A camera head turns on this shaft above a fixed block. Heights are measured up the axis from the block's base face, which may sit flat on a support.

- Two ball bearings with 6.35 mm bores: 3.4 to 8.16 mm and 40.94 to 45.7 mm.
- A retaining ring for a 1/4 in shaft, 0.64 mm thick, lies directly under the lower bearing.
- A spacer with a 6.37 mm bore, 1 mm thick, lies between the upper bearing's inner ring and the head, and carries the head's downward load.
- A drive wheel with a 6.35 mm bore is placed and driven by a 90° cone-point screw at 18.7 mm.
- The head's blind bore, 6.32 mm wide, starts at 46.7 mm and is 12 mm deep. Two opposed M4 screws meet the shaft at 53 mm, one of them straight above the wheel's screw.
- Loads: 3 N m of torque, a 100 N side push at 129.5 mm, and up to 110 N along the axis either way, when the camera is tilted down and pushed.
- Nothing may project below the base face.

We need 400 a year.

Bending decides the material. The push acts 86 mm above the upper bearing's centre: 8.6 N m on a shaft that the bearings limit to 6.35 mm. At 6.34 mm the stress is about 345 MPa, so I use 420 stainless, hardened and then ground.

The single diameter suits centreless grinding. It slides in the bearings with 0.01 mm to spare and presses into the head's bore with 0.02 mm of interference. A 0.7 mm chamfer leads it in.

The shaft is 57.7 mm long: it reaches the bore's floor at the top and stops 1 mm above the base face. A groove 0.74 mm wide, 5.84 mm in diameter, takes the retaining ring.

Two flats, 2.6 mm from the axis and 6 mm long, give the M4 screws a seat and help the press carry torque. A 90° dimple takes the wheel's cone point, so the wheel can only lock in one place. Flats and dimple are milled before hardening.

CAD program (FreeCAD, mm):

```python
"""Pan shaft. Origin: its lower end, 1 mm above the base face; z points up."""

import math
import FreeCAD as App
import Part
from FreeCAD import Vector

TILT_Y = 90.5  # base to tilt axis
GAP = 1  # between faces that turn on each other
LEAD_IN = 0.3
WHEEL_FACE = 5
HUB_LONG = 8
HUB_SCREW_Z = -(WHEEL_FACE + HUB_LONG) / 2
SHAFT_D = 6.34
FLAT_R, FLAT_LONG = 2.6, 6  # under the head's M4 screws
DIMPLE_R = 1.5
BEARING_D = 12.7
RECESS_DEEP = 3.4
RING_THICK, RING_GROOVE_D, RING_GROOVE_WIDE = 0.64, 5.84, 0.74  # retaining ring 5100-25
PAN_SHAFT_Y, CENTRE_HOLE_D = 1, 2
PAN_HIGH = 45.7
PAN_WORM_Y = 25.2
SOCKET_DEEP = 12
SOCKET_LEAD_IN = 0.7
GRIP_Y = -37.5
PAN_SHAFT_LONG = PAN_HIGH + GAP + SOCKET_DEEP - PAN_SHAFT_Y
X = Vector(1, 0, 0)


def ring(bore, outside, start, end):
    base = Vector(0, 0, start)
    return Part.makeCylinder(outside / 2, end - start, base).cut(Part.makeCylinder(bore / 2, end - start, base))


def shaft_dimple(z):
    """The cone point of the wheel's set screw draws the wheel to its place here, and carries its torque."""
    return Part.makeCone(0, SHAFT_D / 2, SHAFT_D / 2, Vector(DIMPLE_R, 0, z), X)


def shaft_flat(z, angle):
    box = Part.makeBox(SHAFT_D, SHAFT_D, FLAT_LONG, Vector(FLAT_R, -SHAFT_D / 2, z - FLAT_LONG / 2))
    return box.rotated(Vector(0, 0, 0), Vector(0, 0, 1), angle)


groove = RECESS_DEEP - RING_THICK - PAN_SHAFT_Y
shaft = Part.makeCylinder(SHAFT_D / 2, PAN_SHAFT_LONG)
shaft = shaft.makeChamfer(LEAD_IN, [min(shaft.Edges, key=lambda e: e.CenterOfMass.z)])
shaft = shaft.makeChamfer(SOCKET_LEAD_IN, [max(shaft.Edges, key=lambda e: e.CenterOfMass.z)])
shaft = shaft.cut(ring(RING_GROOVE_D, BEARING_D, groove, groove + RING_GROOVE_WIDE))
shaft = shaft.cut(Part.makeCone(CENTRE_HOLE_D / 2, 0, CENTRE_HOLE_D / 2 / math.tan(math.radians(30))))
shaft = shaft.cut(shaft_dimple(PAN_WORM_Y + HUB_SCREW_Z - PAN_SHAFT_Y))
for angle in (0, 180):
    shaft = shaft.cut(shaft_flat(TILT_Y + GRIP_Y - PAN_SHAFT_Y, angle))

result = shaft
Part.show(result)
```
